Design the sheet for a servo motor's stator stack: 110 mm long, 220 sheets, so 660,000 a year.

All sizes are about the motor's axis. The rotor is 76.6 mm across and has six poles. Its magnets each cover 50° and put about 0.7 T in the gap; at 3,000 rpm the field alternates at 150 Hz. The winding has nine coils of 36 turns of 1.4 mm wire, one coil side to a slot, drawn in through the slot mouths.

Outside is an aluminium housing bored 132 mm ±0.02. It goes on at 200 °C and must still grip at 115 °C, with no pin, against 45 N m. The stack has to be joined into one piece before winding, and nothing may stand proud of its outside.

Nine coils with two sides each make 18 slots. I take M400-50A sheet, 0.5 mm thick, from a progressive die.

The outside is 132.18 to 132.29 mm, so the fit is 0.16 to 0.31 mm tight. At 115 °C the housing outgrows the steel by 0.14 mm, and the smallest stack still holds. The 78 mm bore leaves 0.7 mm to the rotor.

The teeth have parallel sides, 6.4 mm apart, so the flux is even along them: 0.7 T × 13.6/6.4 = 1.5 T. Behind the slots 8.3 mm of iron carries half a pole's flux, at about 1.4 T. The slots have round bottoms, which suit a folded liner. Their 3 mm mouths let the 1.4 mm wire through.

Six grooves of 1.5 mm radius in the outer edge take the weld seams below the surface. Each lies behind a tooth, where there is iron to spare.

The model, in FreeCAD:

```python
"""Stator lamination."""

from math import cos, radians, sin, tan
import FreeCAD as App
import Part
from FreeCAD import Vector

DRAFT = 2
SHEET = 0.5
STATOR_D, STATOR_BORE = 132, 78
SHRINK = 0.2        # the housing goes on at 200 C, and still grips in service at 115 C
SLOTS, TOOTH, SLOT_MOUTH, SLOT_FRONT, SLOT_CENTRE = 18, 6.4, 3, 40, 52
SLOT_PITCH = 360 / SLOTS
SLOT_R = SLOT_CENTRE * sin(radians(SLOT_PITCH / 2)) - TOOTH / 2
SEAM_R, SEAMS, SEAM_TURN = 1.5, 6, 30

ORIGIN, AXIS = Vector(0, 0, 0), Vector(0, 0, 1)


def slope(length, angle=DRAFT):
    return length * tan(radians(angle))


def polar(radius, angle, z=0):
    return Vector(radius * cos(radians(angle)), radius * sin(radians(angle)), z)


def slot_shape(inset, front):
    """A round-bottomed slot on +X between parallel teeth, made smaller by inset and cut off at x = front."""
    radius, flank = SLOT_R - inset, SLOT_PITCH / 2
    touch = Vector(SLOT_CENTRE, 0, 0) + polar(radius, 90 + flank)
    mouth = touch.y - slope(touch.x - front, flank)
    low, high = Vector(touch.x, -touch.y, 0), Vector(touch.x, touch.y, 0)
    sides = Part.makePolygon([low, Vector(front, -mouth, 0), Vector(front, mouth, 0), high])
    bottom = Part.Arc(high, Vector(SLOT_CENTRE + radius, 0, 0), low).toShape()
    return Part.Face(Part.Wire(sides.Edges + [bottom]))


# turned so that the seam edge of the rim falls in a weld groove
disc = Part.makeCylinder((STATOR_D + SHRINK) / 2, SHEET).rotated(ORIGIN, AXIS, SEAM_TURN)
lamination = disc.cut(Part.makeCylinder(STATOR_BORE / 2, SHEET))

slot = slot_shape(0, SLOT_FRONT).extrude(Vector(0, 0, SHEET))
slot = slot.fuse(Part.makeBox(4, SLOT_MOUTH, SHEET, Vector(STATOR_BORE / 2 - 2, -SLOT_MOUTH / 2, 0)))
cuts = [slot.rotated(ORIGIN, AXIS, i * SLOT_PITCH) for i in range(SLOTS)]

# grooves for the weld seams that hold the stack
cuts += [Part.makeCylinder(SEAM_R, SHEET, polar(STATOR_D / 2, SEAM_TURN + i * 360 / SEAMS))
         for i in range(SEAMS)]

lamination = lamination.cut(cuts)

result = lamination
Part.show(result)
```
